We need a retainer for the turning grip of a small hand crank, which also hides the end of its steel pin.

The pin is 3 mm in diameter. Take its end face as datum. The grip's outer end is 0.3 mm back from there; in it is a recess 6.4 mm in diameter whose floor lies 3.3 mm back. The grip's bore is 3.3 mm. Your part is fixed to the pin, while the grip must keep turning freely around and beneath it. It has to resist a child pulling lightly outward, and fingers will touch it. 100 pieces a year, used indoors.

The cap is a blind sleeve glued over the pin. Its 3.1 mm bore leaves 0.1 mm on the diameter for glue and is 3 mm deep, so it stops 0.3 mm short of the recess floor and the grip stays free.

With a 5.8 mm outside diameter there is 0.3 mm of play all round in the recess. The rim still overlaps the grip's 3.3 mm bore by 1.25 mm on every side, which holds the grip on.

A solid end of 1.6 mm covers the steel, and a 0.4 mm chamfer takes the sharp edge off for fingers. Solid PLA, printed on the end face in 0.1 mm layers, gives a clean visible face and an open bore without support.

CAD program (build123d, mm):

```python
"""Knob cap. Origin on the end of the crank's pin."""

from build123d import *

glue = 0.1  # on the diameter of a glued pin
lead_in = 0.4
cap_d, cap_proud = 5.8, 1.6
pin_d = 3
cap_depth = 3


def side(x):
    """A sketch plane seen from the right: y across, z up, extruding to the right."""
    return Plane.YZ.offset(x)


with BuildPart() as cap:
    with BuildSketch(side(-cap_proud)):
        Circle(cap_d / 2)
    extrude(amount=cap_proud + cap_depth)
    chamfer(cap.edges().sort_by(Axis.X)[0], lead_in)
    with BuildSketch(side(0)):
        Circle((pin_d + glue) / 2)
    extrude(amount=cap_depth, mode=Mode.SUBTRACT)

result = cap.part
```
